- Carries torque across a robot's shoulder, from a drive lever on the left to a rocker in the middle.
- Datum: the shaft's middle; right is positive (mm).
- Four bearings of 30 bore and 13 width, at 44 to 57 and 90 to 103 on each side. The outer ones stand in the robot's turret.
- Rocker hub: −44 to 44, bore 30, with one keyway for an 8 × 7 key, at 0°.
- Lever hub: −90 to −57, with two such keyways, at −158° and 22°. A loose sleeve fills the same space on the right.
- End caps press the whole row together at ±103.
- Torque: 500 N m at worst, when the drive's brake drops, and it reverses. The lever then also pushes across the shaft with 14 kN, at −68. The encoder sits ahead of the keys, so any play there shows at the tool.
- 60 a year.

A straight shaft suits this row of parts: all bores are 30 mm, and the hubs and sleeve set the distances. It is 205.4 mm long, 0.3 mm short at each end, so that the caps bear on the inner rings and not on the shaft. Each end has an M8 thread for its cap.

At the lever, two keyseats weaken the section. 500 N m gives about 110 MPa there in torsion, the push across the shaft about 180 MPa in bending, and the keyseats' corners raise both. Hence 42CrMo4.

The lever's hub is only 33 mm long. Two 32 mm keys opposite each other bear about 210 MPa on their flanks; one alone would bear twice that. The rocker has room for a 70 mm key.

The keyseats are 7.97 mm wide, so the keys sit tight and the reversing torque finds no play. The shaft is turned on a centre, the seats are milled, and the diameter is then ground to 30.01 mm for the bearings.

The model, in OpenSCAD:

```openscad
// Shoulder shaft.

$fn = 96;

LEVER_ANGLE = -158;
CHEEK_IN = 90;
PITCH = 1.25;  // M8
BEARING_W = 13;  // 6006
K5 = 0.01;
PIN_END_GAP = 0.3;
SHAFT = 30;
KEY_W = 8;
KEYWAY_W = KEY_W - 0.03;
SHAFT_KEYS = [[0, 70, 0], [-73.5, 32, LEVER_ANGLE], [-73.5, 32, LEVER_ANGLE + 180]];  // middle, length, angle
end = CHEEK_IN + BEARING_W - PIN_END_GAP;
chamfer = 1;
eps = 0.01;

// A hole down from z = 0.
module hole(d, depth) {
    translate([0, 0, -depth])
        cylinder(d = d, h = depth + eps);
}

module tapped(size, depth) {
    hole(size, depth);
    hole(round((size - PITCH + 0.01) * 10) / 10, depth + 2 * PITCH);
}

module keyway(z, length, angle) {
    reach = (length - KEYWAY_W) / 2;
    rotate([0, 0, angle])
        translate([SHAFT / 2 - 4, 0, z])
            rotate([90, 0, 90])
                linear_extrude(SHAFT / 2 + 4)
                    hull()
                        for (y = [-reach, reach])
                            translate([0, y])
                                circle(d = KEYWAY_W);
}

module blank() {
    r = (SHAFT + K5) / 2;
    rotate_extrude()
        polygon([
            [0, -end],
            [r - chamfer, -end],
            [r, -end + chamfer],
            [r, end - chamfer],
            [r - chamfer, end],
            [0, end]
        ]);
}

difference() {
    blank();
    for (side = [0, 1])
        mirror([0, 0, side])
            translate([0, 0, end])
                tapped(8, 18);
    for (key = SHAFT_KEYS)
        keyway(key[0], key[1], key[2]);
}
```
